The moving disc of a pump's relief valve. A spring holds it down on a flat seat until air pressure from below lifts it; the same disc serves a vacuum valve and a pressure valve.

- Datum: the seat, in an upright aluminium body, with a 12 mm opening.
- Air leaves through 5 mm holes in the seat's face, centred 10.25 mm off the axis. They must stay open.
- Guide: a 26 mm bore above the seat, unlubricated.
- Spring: 12 mm outside, 24.3 mm free, 1.2 N/mm. It pushes from a roof that the operator sets 26 to 31 mm above the seat.
- Opening pressure: below 0.1 bar with the roof at its highest, 0.6 bar at its lowest.
- The disc must be free to rise at least 3 mm.
- Air: dusty room air, or blast air up to 70 °C.
- 800 a year.

Two settings fix where the spring must stand. With its floor 7 mm above the seat, the spring is 19 mm long at the tight end and gives 5.3 x 1.2 = 6.4 N. The disc adds 0.5 N, and 6.9 N / 113 mm² is 0.61 bar. At the loose end it is 24 mm long, and 0.9 N gives 0.08 bar. So an 11 mm deep cup is sunk into an 18 mm high disc. At 13 mm wide, it also centres the spring.

The lowest 5 mm is a 15 mm nose. It overlaps the opening by 1.5 mm all round and stays 0.25 mm inside the air holes, with room above them for the flow.

Above it, a 25.7 mm barrel guides the disc over 13 mm of length with 0.15 mm a side. A 2 mm hole through the barrel keeps the spring's room at the pressure round the nose, even if dust fills that gap.

Brass C360 slides dry on aluminium without galling and does not rust. The disc is turned from bar.

The part in OpenSCAD (millimetres):

```openscad
// Valve disc.

$fn = 96;

VALVE_BORE = 26;
BYPASS_R = 10.25;
DISC_NOSE = [15, 5];  // diameter, height
DISC_H = 18;
DISC_CUP = [13, 11];  // diameter, depth
eps = 0.01;

nose_d = DISC_NOSE[0];
nose_h = DISC_NOSE[1];
cup_d = DISC_CUP[0];
cup_h = DISC_CUP[1];
r = VALVE_BORE / 2 - 0.15;

module disc() {
    difference() {
        rotate_extrude()
            polygon([
                [0, 0],
                [nose_d / 2, 0],
                [nose_d / 2, nose_h],
                [r, nose_h],
                [r, DISC_H],
                [cup_d / 2, DISC_H],
                [cup_d / 2, DISC_H - cup_h],
                [0, DISC_H - cup_h]
            ]);

        // vents the spring's room
        translate([BYPASS_R, 0, nose_h - eps])
            cylinder(d = 2, h = DISC_H);
    }
}

disc();
```
